This spindle carries the whole moving part of a desktop arm and lets it swing ±120° by hand. Depths are below the face where the arm's first knuckle sits, in mm.

- Knuckle: Ø12 socket 1.8 deep above the face; two M3 threads at ±10.5 from the axis.
- Friction washer Ø20/Ø30: its top lies at 5.
- Two ball bearings, 12 bore: at 9 to 14 and 17 to 22. A spring and shim under the lower one end at 23.3 and must be held there.
- A Ø3 stop pin turns with the spindle, at radius 12.3, 90° from the screws.
- A lead with a 4 × 1.3 plug coils round the spindle, enters it at about 28 and leaves through the knuckle.
- A Ø6 × 2 magnet faces an angle sensor, its face at 46.6; on the way it passes a Ø9.6 hole from 39.3 to 44.6.
- Loads: 20 N sideways, 301 above the face; 5.6 N m on the stop.
- One per arm, 100 a year, indoors.

The sensor reads a magnet on the spindle's end, so the steel must not bend its field: 316, turned from bar. Nose, Ø11.99 journal, thrust face, circlip groove and magnet seat are cut in one chucking, which keeps the magnet true to the bearings.

The lead needs a hollow shaft, the magnet a solid end. A Ø9 bore therefore stops at 30.6 below the face, and a Ø4.6 window lets the plug in at 28, below the bearings where bending has died out. The wall is 1.5 mm. At the upper bearing the sideways push gives 20 × 312 = 6,240 N mm; over a section modulus of 115 mm³ that is 54 MPa.

The Ø30 flange, 5 mm thick, presses the friction washer and holds the stop pin. Two countersunk screws pass up through it, their heads 0.1 mm below the rubbing face. At the stop each takes 5,550 / 10.5 / 2 = 264 N. Below the window the shaft steps to a Ø9 nose.

The part in CadQuery (millimetres):

```python
"""Azimuth spindle. Z runs up from the desk; the knuckle's face, from which the brief counts its depths, lies at z = 66.6."""

import math
import cadquery as cq

SEAM, LEAD_IN, FIT = 0.15, 0.3, 0.015  # edge break at a seam, lead-in chamfer, radial play of an H7/g6 spigot
HEAD_RATIO = 2.24  # an ISO 10642 head against its thread
WASHER_T = 1  # friction washers
WAY_D = 4.6
B6801_BORE, B6801_WIDE = 12, 5
SLIP = 0.01
BOND = 0.02
MAGNET_D = 6
MAGNET_SUNK = 1.7
GLUE_GAP = 0.05
FLANGE_SCREW_D = 3
FLANGE_HOLE = 3.4
FLANGE_SCREW_SUNK = 0.1
TURRET_TOP = 66.4
TURRET_GAP = 0.2
FLANGE_R = 15
FLANGE_T = 5
FLANGE_SCREW_R = 10.5
PILOT_L = 1.5
AZIMUTH_STOP_D, AZIMUTH_STOP_R = 3, 12.3
LIP_T = 3
BEARING_SPACER_L = 3
WAVE_H = 0.8
SHIM_T = 0.5
CLIP_12_GROOVE, CLIP_12_WIDE, CLIP_12_T = 11.5, 1.1, 1  # DIN 471
SPINDLE_END, SPINDLE_BORE_D, SPINDLE_FLOOR, WINDOW_Z = 34.6, 9, 36, 38.6
NOSE_R, NOSE_END = 4.5, 20.3  # the spindle's nose carries its magnet through the 9.6 mm hole, to the angle sensor
KNUCKLE_FOOT = TURRET_TOP + TURRET_GAP
AZIMUTH_FACE = KNUCKLE_FOOT - FLANGE_T - WASHER_T
UPPER_BEARING = AZIMUTH_FACE - LIP_T - B6801_WIDE
LOWER_BEARING = UPPER_BEARING - BEARING_SPACER_L - B6801_WIDE
CLIP_TOP = LOWER_BEARING - WAVE_H - SHIM_T


def bore(mouth, floor, r):
    """A flat-bottomed bore with its lead-in, from the mouth inward."""
    return [(mouth, r + LEAD_IN), (mouth + math.copysign(LEAD_IN, floor - mouth), r), (floor, r), (floor, 0)]


SPINDLE_R, CLIP_LOW = (B6801_BORE - SLIP) / 2, CLIP_TOP - CLIP_12_T
FLANGE_FOOT = KNUCKLE_FOOT - FLANGE_T
PILOT_R, PILOT_END = B6801_BORE / 2 - FIT, KNUCKLE_FOOT + PILOT_L

# (z, radius)
outside = [
    (NOSE_END, NOSE_R - LEAD_IN),
    (NOSE_END + LEAD_IN, NOSE_R),
    (SPINDLE_END - (SPINDLE_R - NOSE_R), NOSE_R),
    (SPINDLE_END, SPINDLE_R),
    (FLANGE_FOOT, SPINDLE_R),
    (FLANGE_FOOT, FLANGE_R - SEAM),
    (FLANGE_FOOT + SEAM, FLANGE_R),
    (KNUCKLE_FOOT - SEAM, FLANGE_R),
    (KNUCKLE_FOOT, FLANGE_R - SEAM),
    (KNUCKLE_FOOT, PILOT_R),
    (PILOT_END - LEAD_IN, PILOT_R),
    (PILOT_END, PILOT_R - LEAD_IN),
]
back = bore(NOSE_END, NOSE_END + MAGNET_SUNK, (MAGNET_D + GLUE_GAP) / 2)
front = bore(PILOT_END, SPINDLE_FLOOR, SPINDLE_BORE_D / 2)

spindle = cq.Workplane("ZX").polyline(outside + front + back[::-1]).close().revolve(360, (0, 0), (1, 0))

# for a DIN 471 circlip, 12 x 1
groove = (
    cq.Workplane("XY", origin=(0, 0, CLIP_LOW))
    .circle(CLIP_12_GROOVE / 2 + 1)
    .circle(CLIP_12_GROOVE / 2)
    .extrude(CLIP_12_WIDE)
)
window = cq.Workplane("YZ", origin=(SPINDLE_R + 1, 0, WINDOW_Z)).circle(WAY_D / 2).extrude(-SPINDLE_R)
spindle = spindle.cut(groove).cut(window)

# the stop pin's hole, from the knuckle's face
spindle = (
    spindle.copyWorkplane(cq.Workplane("XY", origin=(0, 0, KNUCKLE_FOOT)))
    .pushPoints([(0, AZIMUTH_STOP_R)])
    .hole(AZIMUTH_STOP_D + BOND)
)

# the flange screws, their heads sunk in the underside
spindle = (
    spindle.copyWorkplane(cq.Workplane("YX", origin=(0, 0, FLANGE_FOOT)))
    .pushPoints([(0, -FLANGE_SCREW_R), (0, FLANGE_SCREW_R)])
    .cskHole(FLANGE_HOLE, HEAD_RATIO * FLANGE_SCREW_D + 2 * FLANGE_SCREW_SUNK, 90)
)

result = spindle
```
